The platform of an orbital shaker carries 4 kg of flasks round a 20 mm circle at 300 rpm. Positions are in mm from its centre, heights from its underside.

- Three mounts below, 31.75 across, at (0, -79) and (±61, 79). Each has three M3 threads on a 13 mm radius, evenly spaced, one of them straight towards the line y = 0.
- Bought closed M5 nuts, for 6.4 mm holes, at (0, 0), (±54, ±54) and (±48, 0 and ±100).
- Bought M3 nuts, for 4.2 mm holes, in the long sides at ±61.5, height 8.2.
- Room for four flasks 105 across or six 85 across, on a loose mat 217 x 290.5 that must not slide off.
- At most 113.5 to each side of the centre. A deck lies 16 below.
- Spills drain away from the mounts; wiped with ethanol.
- 3,000 a year.

It has to be light, because every gram on it shakes the machine, and it needs edges that hold a mat. One folded aluminium sheet does both: 5052 bends well and resists mild soap and ethanol.

The sheet is 2.28 mm thick. A countersink for M3 takes 1.6 mm of that, so the screw heads lie flush under the mat. The bends have an inside radius of one thickness.

Four lips rise to 13 mm. They stiffen the floor, keep the mat in and carry the side nuts. Outside it measures 226.5 x 300 mm, which leaves 222 x 295 mm inside for two rows of flasks.

The lips stop short of the corners, so no bends meet and a spill can run out there, far from the mounts. Each corner is cut off and turned down with a rounded point, which gives a drip edge and nothing sharp. The point stays about 8 mm above the deck.

The model, in CadQuery:

```python
"""Tray."""

import math
import cadquery as cq

DRIVE_Y, CRANK_X, CRANK_Y = 38, 61, 79
CRANKS = [(0, DRIVE_Y - CRANK_Y), (CRANK_X, DRIVE_Y + CRANK_Y), (-CRANK_X, DRIVE_Y + CRANK_Y)]
MOUNT_SCREW_R = 13
MOUNT_SCREW_ANGLES = (90, 210, 330)
TRAY_W, TRAY_L, TRAY_T, LIP_TOP = 226.5, 300, 2.28, 13  # 222 between the long lips
SIDE_LIP_L, END_LIP_L, LIP_CORNER_R, CORNER_CUT, CORNER_DROP = 244, 176, 1.5, 12.5, 7.5
FLAT_X, FLAT_Y = TRAY_W / 2 - 2 * TRAY_T, TRAY_L / 2 - 2 * TRAY_T
THUMB_Y = 61.5
THUMB_Z = 8.2


def both(x, *ys):
    return [(side * x, y) for y in ys for side in (-1, 1)]


def polar(r, angle):
    return r * math.cos(math.radians(angle)), r * math.sin(math.radians(angle))


CLAMP_POINTS = [(0, 0), *both(54, -54, 54), *both(48, -100, 0, 100)]
MOUNTS = [(x, y - DRIVE_Y, 180 if y > DRIVE_Y else 0) for x, y in CRANKS]  # turned so that one screw of each points to the line y = 0
TRAY_SCREWS = [(x + u, y + v) for x, y, turn in MOUNTS
               for u, v in [polar(MOUNT_SCREW_R, a + turn) for a in MOUNT_SCREW_ANGLES]]


def bent_edge(t, r, width):
    """A quarter bend that starts at y = 0 on a sheet from z = 0 to t, and turns up."""
    return (
        cq.Workplane("YZ", origin=(0, 0, r + t))
        .moveTo(0, -r - t)
        .threePointArc(polar(r + t, -45), (r + t, 0))
        .lineTo(r, 0)
        .threePointArc(polar(r, -45), (0, -r))
        .close()
        .extrude(width / 2, both=True)
    )


def flange(t, r, width, height, corner):
    leg = (
        cq.Workplane("XZ", origin=(0, r, r + t))
        .rect(width, 2 * (height - r - t))
        .extrude(-t)
        .edges("|Y").edges(">Z").fillet(corner)
        .intersect(cq.Workplane("XY", origin=(0, 0, r + t)).box(2 * width, 4 * (r + t), height, centered=(True, True, False)))
    )
    return bent_edge(t, r, width).union(leg)


CORNERS = [(sx, sy, math.degrees(math.atan2(-sx, sy))) for sx in (-1, 1) for sy in (-1, 1)]
CORNER_W = CORNER_CUT * math.sqrt(2)
LIPS = ((0, FLAT_Y, END_LIP_L), (180, FLAT_Y, END_LIP_L), (90, FLAT_X, SIDE_LIP_L), (270, FLAT_X, SIDE_LIP_L))


def tray_floor():
    return (
        cq.Workplane("XY")
        .rect(2 * FLAT_X, 2 * FLAT_Y)
        .extrude(TRAY_T)
        .edges("|Z").chamfer(CORNER_CUT)
        .pushPoints(CLAMP_POINTS)
        .circle(3.2)
        .cutThruAll()
    )


def corner_tip():
    """The rounded point of a turned-down corner, beyond its bend."""
    return (
        cq.Workplane("XZ", origin=(0, TRAY_T, 2 * TRAY_T))
        .polyline([(-CORNER_W / 2, 0), (CORNER_W / 2, 0), (0, CORNER_DROP - TRAY_T + 2.2)])
        .close()
        .extrude(-TRAY_T)
        .edges("|Y").edges(">Z").fillet(5)
    )


corner = (
    bent_edge(TRAY_T, TRAY_T, CORNER_W)
    .union(corner_tip())
    .rotate((0, 0, 0), (0, 1, 0), 180)
    .translate((0, 0, TRAY_T))
)

tray = tray_floor()
for angle, reach, length in LIPS:
    lip = flange(TRAY_T, TRAY_T, length, LIP_TOP, LIP_CORNER_R)
    tray = tray.union(lip.translate((0, reach, 0)).rotate((0, 0, 0), (0, 0, 1), angle))
for sx, sy, angle in CORNERS:
    tray = tray.union(
        corner.rotate((0, 0, 0), (0, 0, 1), angle)
        .translate((sx * (FLAT_X - CORNER_CUT / 2), sy * (FLAT_Y - CORNER_CUT / 2), 0))
    )
tray = (
    tray.copyWorkplane(cq.Workplane("XY", origin=(0, 0, TRAY_T)))
    .pushPoints(TRAY_SCREWS)
    .cskHole(2 * 1.8, 2 * 3.4, 90)
)
thumb_holes = (
    cq.Workplane("YZ")
    .pushPoints(both(THUMB_Y, THUMB_Z))
    .circle(2.1)
    .extrude(TRAY_W, both=True)
)

result = tray.cut(thumb_holes)
```
